- Clamps equipment to a carbon tube inside a drone's boom: lift motors above it and, turned over, speed controllers below it.
- Tube: 25 mm outside diameter, cross-drilled level for a 3 mm dowel. Datum: the tube's axis.
- The shell round it: inside face 17 mm above the axis, outside face 18. Each bracket under a motor comes up through a window in it, 34 mm across the tube and at least 12.9 mm along it.
- A motor plate lies over the shell and must clear it. Two M4 × 8 screws, 22 mm apart across the tube, pass 3 mm of plate.
- A controller's lugs are 2 mm thick, with the same screws and spacing.
- Two brackets share a rotor's 120 N thrust and 3.6 N·m; they stand 94 mm apart, so each takes 60 N up and 38 N sideways.
- Vibration. 2,400 a year.

One shape serves both uses if it fits under the shell's top when turned over. That limits the round side to less than 17 mm from the tube's axis, so it has a radius of 16 and leaves 3.45 mm of wall round a 25.1 mm bore. The flat side stands 19 mm from the axis, which lifts a motor plate 1 mm clear of the shell.

The part is milled from 6061-T6, 10 mm thick, so that it can hold threads. The M4 threads are 7.5 mm deep, more than the 6 mm that a screw reaches through a controller's lug. The drilled holes stop at 9 mm, before they meet the bore.

Sideways force tries to turn the bracket: 38 N × 19 mm is 0.7 N·m. A 3.02 mm cross hole takes the dowel, which holds the bracket upright and in its place along the tube while the bond sets.

The part in FreeCAD (millimetres):

```python
"""Boom bracket."""

import FreeCAD as App
import Part
from FreeCAD import Vector

FIT = 0.1  # play of slots and bonded bores
DOWEL_HOLE = 3.02
SPINE_D = 25
BRACKET_W, BRACKET_T, BRACKET_UP, BRACKET_SCREW = 32, 10, 19, 11
BRACKET_TAP = (7.5, 9)  # M4: depth of thread and of hole


def collar_outline(top):
    """A collar round the boom's tube, drawn about that tube."""
    r = BRACKET_W / 2
    left, right = Vector(-r, 0, 0), Vector(r, 0, 0)
    top_left, top_right = Vector(-r, top, 0), Vector(r, top, 0)
    return Part.Face(Part.Wire([
        Part.Arc(left, Vector(0, -r, 0), right).toShape(),
        Part.LineSegment(right, top_right).toShape(),
        Part.LineSegment(top_right, top_left).toShape(),
        Part.LineSegment(top_left, left).toShape(),
    ]))


def collar(top, thick):
    outline = collar_outline(top)
    outline.translate(Vector(0, 0, -thick / 2))
    part = outline.extrude(Vector(0, 0, thick))
    part = part.cut(Part.makeCylinder((SPINE_D + FIT) / 2, thick, Vector(0, 0, -thick / 2)))
    rims = [e for e in part.Edges if isinstance(e.Curve, Part.Circle) and e.isClosed()]
    part = part.makeChamfer(0.5, rims)
    return part.cut(Part.makeCylinder(DOWEL_HOLE / 2, 2 * BRACKET_W, Vector(-BRACKET_W, 0, 0), Vector(1, 0, 0)))


bracket = collar(BRACKET_UP, BRACKET_T)
for s in (-1, 1):
    mouth = Vector(s * BRACKET_SCREW, BRACKET_UP, 0)
    bracket = bracket.cut(Part.makeCylinder(2, BRACKET_TAP[0], mouth, Vector(0, -1, 0)))
    bracket = bracket.cut(Part.makeCylinder(1.65, BRACKET_TAP[1], mouth, Vector(0, -1, 0)))

result = bracket
Part.show(result)
```
